A linesman on the ground reads from a yellow pointer whether the closing spring of a pole-mounted breaker is charged. This part is the coloured background behind that pointer.

- Datum: the pointer's axis. The tip sweeps at 68 mm radius, from 31° left of straight down (uncharged) to 31° right (charged).
- It lies on a pad on the front wall; the pointer's back runs 7 mm in front of that pad.
- The wall is flat and free from 35 to 75 mm below the axis.
- It must not be confused with the green background of the open/closed pointer on the same wall.
- Rain, dust and sun all year.
- 1,500 a year.

The tip should stay over the colour through its whole swing. It is 58 mm below the axis at both ends and 68 mm in the middle, so the plate covers 45.5 to 71.5 mm below the axis: a strip 26 mm high, with 3.5 mm left under the lowest point. The tip stops 35 mm to either side, and a length of 110 mm leaves 20 mm of colour beyond it.

Red paint sets off the yellow pointer and can't be taken for the green sign. The plate is cut from 1 mm aluminium, which doesn't rust where the paint is scratched. The pad backs it, so it needs no stiffness of its own.

A plate that is red all over wouldn't tell the linesman which side means charged. So its left half is black, and the stopped pointer stands over red only when the spring is charged; yellow shows up on black too, and black can't be taken for green. The plate also bears the words UNCHARGED in its left half and CHARGED in its right half, in narrow white letters 8 mm high, from 62 to 70 mm below the axis, where the stopped pointer leaves them free. At 5 mm a letter, UNCHARGED takes 45 of the 55 mm in its half. Good eyes read such letters from about 5 m straight on, but not from the ground under a breaker that hangs 5 m up or higher; there he must know that red means charged. The black and the letters are screen-printed over the red in two-part polyurethane ink, which stands sun and rain.

Two 2.7 mm holes, 98 mm apart on the centreline, take 2.5 mm round-head pins. The heads are 1.6 mm high, which leaves 7 - 1 - 1.6 = 4.4 mm under the pointer.

The model, in CadQuery:

```python
"""Charge plate. The origin is the middle of its back, 58.5 mm below the pointer's axis; y points up and z to the front."""

import cadquery as cq

SIGN_T = 1
CHARGE_SIGN_SIZE = (110, 26)
SIGN_EDGE = 6
SIGN_PIN_D = 2.5


def sign_holes(size):
    """A pin in each corner; a narrow sign has one at each end."""
    u, v = size[0] / 2 - SIGN_EDGE, size[1] / 2 - SIGN_EDGE + 1
    return [(s * u, t * v) for s in (-1, 1) for t in ((-1, 1) if size[1] > 30 else (0,))]


size = CHARGE_SIGN_SIZE
thickness = SIGN_T
hole = SIGN_PIN_D + 0.2

# The front is black left of x = 0 and red right of it, with UNCHARGED and CHARGED in white from y = -11.5 to -3.5

result = (
    cq.Workplane("XY")
    .rect(*size)
    .extrude(thickness)
    .edges("|Z")
    .fillet(1)
    .faces(">Z")
    .workplane(origin=(0, 0, thickness))
    .pushPoints(sign_holes(size))
    .hole(hole)
)
```
